The operator's console of a welding machine hangs in a four-legged stand, 1,010 high and bolted to the floor. The legs are 50 mm square tubes. From front to back their centres are 270 apart. Design the piece that ties a front leg to a back leg. It is used at two heights on both sides, its centre line 150 and 640 above the floor; the console's underside is at 740.

People lean on the stand: allow 500 N pushing front to back at the top, half on each side. Slag and boots hit the lower ones. Eight a year.

The ties make each pair of legs into a frame, so what counts is bending at their ends, not pull. Taking the whole 250 N × 1 m on a single tie gives 250 N m. Square tube 50 × 50 × 3 has a section modulus of about 8,000 mm³, so that is some 30 MPa, and S235 is ample.

The same outside size as the legs lets all faces lie flush, with a weld on all four sides. The legs also close the tube's ends, so no caps are needed.

The length is what remains between the legs: 270 - 50 = 220, sawn square at both ends. At the upper height the tube's top is at 665, which is 75 below the console, so the cables that enter the console's ends pass freely over it.

CAD program (build123d, mm):

```python
"""Stand side rail, drawn on end: z runs along it from the front leg's face to the back leg's. In the stand it lies level."""

from build123d import *

PLATFORM_TUBE = (50, 50, 3)
STAND_X = (-430, 70)
STAND_Y = (-1330, -1060)


def section(size):
    """Flat bar, or box tube with corners of two walls' radius."""
    with BuildSketch() as shape:
        if len(size) == 2:
            Rectangle(*size)
        else:
            wide, high, wall = size
            RectangleRounded(wide, high, 2 * wall)
            RectangleRounded(wide - 2 * wall, high - 2 * wall, wall, mode=Mode.SUBTRACT)
    return shape.sketch


STAND_SPAN = tuple(b - a - PLATFORM_TUBE[0] for a, b in (STAND_X, STAND_Y))
size = PLATFORM_TUBE
length = STAND_SPAN[1]

with BuildPart() as bar:
    extrude(section(size), length)

result = bar.part
```
